This part sets the direction of a rotor's thrust. It sits round the spinning 6 mm shaft without turning with it, and a servo swings it to any angle.

Stations start at the frame's inner face and run toward the rotor. Two flanged bearings (10 mm outside, flange 11.2 × 0.6 mm) carry it on the shaft, with their outer faces at 0.25 and 33.6 mm. At 2 to 6 mm it meets a servo gear of module 1 with 36 teeth, 27 mm from the shaft. At 20.5 to 24.5 mm it holds a bearing of 20 mm bore, concentric with the shaft, which must slide on from the gear's end. At 28 to 32 mm a bearing of 25 mm bore drives the blades; it must rock them 29 degrees each way through arms of 12.5 mm.

The servo gives 0.14 N m here at most. Twenty a year, and light.

Gear, two concentric seats and one offset seat must keep their angles to each other, so I make them one piece. At twenty a year, tough resin printing does that without tools.

The offset follows from the blades: 12.5 × sin 29° gives 6 mm. On the thin side the wall between the offset seat and the bore is 12.35 − 6 − 5.01 = 1.3 mm, so there is little room for more throw. On the thick side an 8 mm pocket saves mass.

The pinion has 18 teeth, for 27 mm between centres. Its full tip diameter would be 20 mm, so I top it to 19.7 mm to let the 20 mm bearing slide over. It is 5 mm wide, 1 mm more than its mate. At 0.14 N m the teeth carry about 16 N.

The outer seats are 0.3 mm under their bearings, as gaps for epoxy. The 10.02 mm bore is reamed right through, so both shaft bearings line up.

The model, in build123d:

```python
"""Eccentric. Pinion, neck and both bearing seats in one; the throw points along +Z. The pinion is topped to let the hoop's bearing pass.

X = 0 is the rotor's middle. The frame's inner face is X = -90, so a station is X + 90.
"""

from math import acos, cos, pi, radians, sin, sqrt
from build123d import *

TRUSS_X = 96
NODE_T = 12
TRUSS_IN = TRUSS_X - NODE_T / 2
HOOP_X = 66
HOOP_BEARING_ID = 20
HOOP_BEARING_W = 4
HOOP_SHOULDER_X = 0.5 - HOOP_X  # the bearing's aft face
THROW, LINK_X = 6, -60  # 29 degrees of pitch each way, 33 at full speed; the rotor's speed sets how much thrust there is
THIN_ID = 25
THIN_W = 4
BOND_PLAY = 0.3  # its printed seats are epoxy gaps, not fits
STEADY_OD = 10
STEADY_FLANGE = (11.2, 0.6)
ECCENTRIC_BORE, END_PLAY = STEADY_OD + 0.02, 0.25
ECCENTRIC_FROM, ECCENTRIC_TO, ECCENTRIC_HUB_D = END_PLAY + STEADY_FLANGE[1] - TRUSS_IN, -57, 13
MODULE = 1
PINION_TEETH = 18
BACKLASH = 0.3
GEAR_X = -88
GEAR_W = 4


def across(x):
    """The plane across X at x; its own x and y are Y and Z."""
    return Plane.YZ.offset(x)


def disc(d, x0, x1, at=(0, 0), mode=Mode.ADD):
    """A round feature along X."""
    with Locations(across(x0) * Pos(*at)):
        Cylinder(d / 2, x1 - x0, align=(Align.CENTER, Align.CENTER, Align.MIN), mode=mode)


UP = (Align.CENTER, Align.CENTER, Align.MIN)


def involute_gear(teeth):
    """Spur teeth of 20 degrees, one of them along the sketch's +y."""
    pitch = MODULE * teeth / 2
    base, root, tip = pitch * cos(radians(20)), pitch - 1.25 * MODULE, pitch + MODULE
    unwound = lambda r: sqrt(r**2 - base**2) / base - acos(base / r)
    half = lambda r: (pi * MODULE / 2 - BACKLASH / 2) / (2 * pitch) + unwound(pitch) - unwound(r)
    start = max(base, root)
    radii = [start + (tip - start) * k / 4 for k in range(5)]
    polar = lambda r, a: (r * sin(a), r * cos(a))
    with BuildSketch() as gear:
        with BuildLine():
            for k in range(teeth):
                a, step = 2 * pi * k / teeth, 2 * pi / teeth
                for side in (1, -1):
                    Spline([polar(r, a + side * half(r)) for r in radii])
                    if root < start:
                        Line(polar(root, a + side * half(start)), polar(start, a + side * half(start)))
                ThreePointArc(polar(tip, a - half(tip)), polar(tip, a), polar(tip, a + half(tip)))
                ThreePointArc(polar(root, a + half(start)), polar(root, a + step / 2), polar(root, a + step - half(start)))
        make_face()
    return gear.sketch


seat, journal = LINK_X - THIN_W / 2, HOOP_BEARING_ID - BOND_PLAY
with BuildPart() as piece:
    disc(ECCENTRIC_HUB_D, ECCENTRIC_FROM, seat)
    disc(STEADY_FLANGE[0] + 0.8, seat, ECCENTRIC_TO)
    with BuildSketch(across(GEAR_X - 0.5)):
        add(involute_gear(PINION_TEETH))
        Circle(journal / 2, mode=Mode.INTERSECT)
    extrude(amount=GEAR_W + 1)
    disc(journal, HOOP_SHOULDER_X - HOOP_BEARING_W, HOOP_SHOULDER_X)
    disc(HOOP_BEARING_ID + 1.6, HOOP_SHOULDER_X, HOOP_SHOULDER_X + 1)
    disc(THIN_ID + 1.6, seat - 1.2, seat, (0, THROW))
    disc(THIN_ID - BOND_PLAY, seat, seat + THIN_W, (0, THROW))
    disc(8, seat - 1.2, seat + THIN_W, (0, THROW + 5.5), Mode.SUBTRACT)
    disc(ECCENTRIC_BORE, ECCENTRIC_FROM, ECCENTRIC_TO, mode=Mode.SUBTRACT)
    with Locations(across(ECCENTRIC_FROM)):
        Cone(ECCENTRIC_BORE / 2 + 0.4, ECCENTRIC_BORE / 2, 0.4, align=UP, mode=Mode.SUBTRACT)

result = piece.part
```
